- Covers the position light at the tip of each arm of a drone; 360 a year.
- It lies on a circuit board of 36 × 18 mm, which lies on a flat metal face.
- Datum: middle of the board's front. Two M3 screws at ±14 mm along its length hold lens and board together; their heads are 5.7 mm across.
- Two green LEDs need free room of 16 × 11 mm, 3.5 mm high, over the middle.
- The light should show ahead and to the sides.
- Rain, sunlight, and knocks when the arms are folded and stowed.

It must pass light, survive knocks and be made 360 times a year. A small injection mould in clear green polycarbonate fits all three. The grade is UV-stabilised, since plain polycarbonate yellows and turns brittle in sunlight.

The flange covers the board at 36 × 18 mm and is 2.5 mm thick under the screw heads. From it rises a window of 21 × 16 mm, to 6 mm overall, so light leaves at the sides as well as the front. The window can't be longer: with its 0.6 mm fillet, its foot ends just short of the screw heads.

Its walls are 1.8 mm, which leaves a room of 17.4 × 12.4 mm and 4.2 mm high for the LEDs. Its corners have a radius of 1.5 mm at the board and 1.3 mm at 3.5 mm height, where they clear the 16 × 11 mm that the LEDs need by just under 0.2 mm. A radius of 2.5 mm at the board would cut 0.2 mm into each corner there. The wall is still 1.6 mm thick at the corners. The outside has 5° of draft on the window and 2° on the flange, and the room has 3°, so the lens leaves a plain two-part mould. The outer edge is rounded by 2 mm.

If flange and board met dry, water could creep between them to the LEDs. So when the lens is fitted, a 1 mm bead of neutral-cure silicone goes on the back of the flange, all round the room and inside the screws. It is an alkoxy type, since the oxime types can crack polycarbonate. The flange is at least 2.8 mm wide there.

The part in build123d (millimetres):

```python
"""Light lens, of UV-stabilised polycarbonate. It is sealed to its board with a bead of alkoxy silicone."""

from build123d import *

CLEAR = {3: 3.4, 4: 4.5}
LIGHT_SIZE = (36, 18)
LIGHT_SCREW_Y = 14
LENS_FLANGE_T, LENS_SIZE, LENS_H, LENS_WALL = 2.5, (21, 16), 6, 1.8
Z = Vector(0, 0, 1)
STANDING = (Align.CENTER, Align.CENTER, Align.MIN)
SIDES = (-1, 1)


def post(points, along, d, height, mode=Mode.ADD):
    """Round bosses that start at the points."""
    with Locations(*[Plane(Vector(p), z_dir=along) for p in points]):
        Cylinder(d / 2, height, align=STANDING, mode=mode)


def level(z):
    return Plane.XY.offset(z)


def rounded(plane, size, radius, at=(0, 0)):
    with BuildSketch(plane) as sketch:
        with Locations(at):
            RectangleRounded(size[0], size[1], radius)
    return sketch.sketch


def lens_form():
    with BuildPart() as form:
        extrude(rounded(Plane.XY, (LIGHT_SIZE[0], LIGHT_SIZE[1]), 3), LENS_FLANGE_T, taper=2)
        extrude(rounded(level(LENS_FLANGE_T), LENS_SIZE, 4), LENS_H - LENS_FLANGE_T, taper=5)
        fillet(form.edges().group_by(Axis.Z)[-1], 2)
        fillet(form.edges().group_by(Axis.Z)[2].filter_by(lambda e: abs(e.center().Y) < LENS_SIZE[1] / 2 + 0.01 and abs(e.center().X) < LENS_SIZE[0] / 2 + 0.01), 0.6)
    return form.part


def lens_room():
    with BuildPart() as room:
        extrude(rounded(Plane.XY, [v - 2 * LENS_WALL for v in LENS_SIZE], 1.5), LENS_H - LENS_WALL, taper=3)  # its corners clear the LEDs
        fillet(room.edges().group_by(Axis.Z)[-1], 0.8)
        post([(i * LIGHT_SCREW_Y, 0, 0) for i in SIDES], Z, CLEAR[3], LENS_FLANGE_T)
    return room.part


with BuildPart() as part:
    add(lens_form())
    add(lens_room(), mode=Mode.SUBTRACT)

result = part.part
```
